- End stop that keeps a 30 mm hinge pin in its place on a drill rig's feed.
- Pin: 29.8 mm across, standing 0.5 mm out of its seat, with an M10 thread in its end, 17.5 mm deep.
- Seat: a 30 mm bore in a flat steel face, in some places a boss only 50 mm across.
- A rail runs 45 mm from the pin axis at the tightest place.
- The pin has a plain round head at its other end, and nothing keeps it from turning in its seat. The cross load stays in the pin; only small end thrust reaches this piece.
- It is held by an M10 x 20 bolt and must come off with one spanner.
- Needed: 50 a year.

Only a little end thrust arrives here, so the cap just has to be wider than the bore. At 44 mm it overlaps the 30 mm hole by 7 mm all round, stays within the 50 mm boss and keeps clear of the rail.

It is a disc 6 mm thick with an 11 mm hole, turned from S355 bar. The M10 x 20 bolt then has 14 mm in the pin's thread and doesn't reach the bottom. Tightening clamps the cap to the pin's end, not to the seat, and the half millimetre left over keeps the joint free. The outer edge has a 1.5 mm chamfer.

With a plain round head the pin is free to turn, so bolt, cap and pin can go round together, and the cap doesn't come off with one spanner. The cure lies at the pin's other end. The pin's designer is asked for a flat on the 44 mm head, 17 mm from the axis, and the seat's designer for a stop beside it: a steel block 30 mm long, 8 mm wide and 10 mm high, welded on 0.3 mm from the flat. The pin can then turn by little more than a degree either way, so one spanner both tightens and loosens the bolt. The stop's back is 25.3 mm from the axis, about level with the edge of a 50 mm boss, and there the weld runs down the boss's side. Its corners reach 29 mm and stay clear of the rail. The cap itself needs no other shape for this.

CAD program (FreeCAD, mm):

```python
"""Pin cap 30."""

import FreeCAD as App
import Part
from FreeCAD import Vector

CLEAR = {4: 4.5, 6: 6.6, 8: 9, 10: 11, 12: 13.5, 16: 17.5, 20: 22, 24: 26, 27: 30}
PIN_HEAD = {30: (44, 6, 10), 40: (56, 6, 10), 60: (84, 10, 16), 80: (110, 12, 16)}  # by pin: head and cap diameter, thickness, bolt


d = 30

head, t, bolt = PIN_HEAD[d]
cap = Part.makeCylinder(head / 2, t - 1.5)
cap = cap.fuse(Part.makeCone(head / 2, (head - 3) / 2, 1.5, Vector(0, 0, t - 1.5))).removeSplitter()
cap = cap.cut(Part.makeCylinder(CLEAR[bolt] / 2, t + 2, Vector(0, 0, -1)))

result = cap
Part.show(result)
```
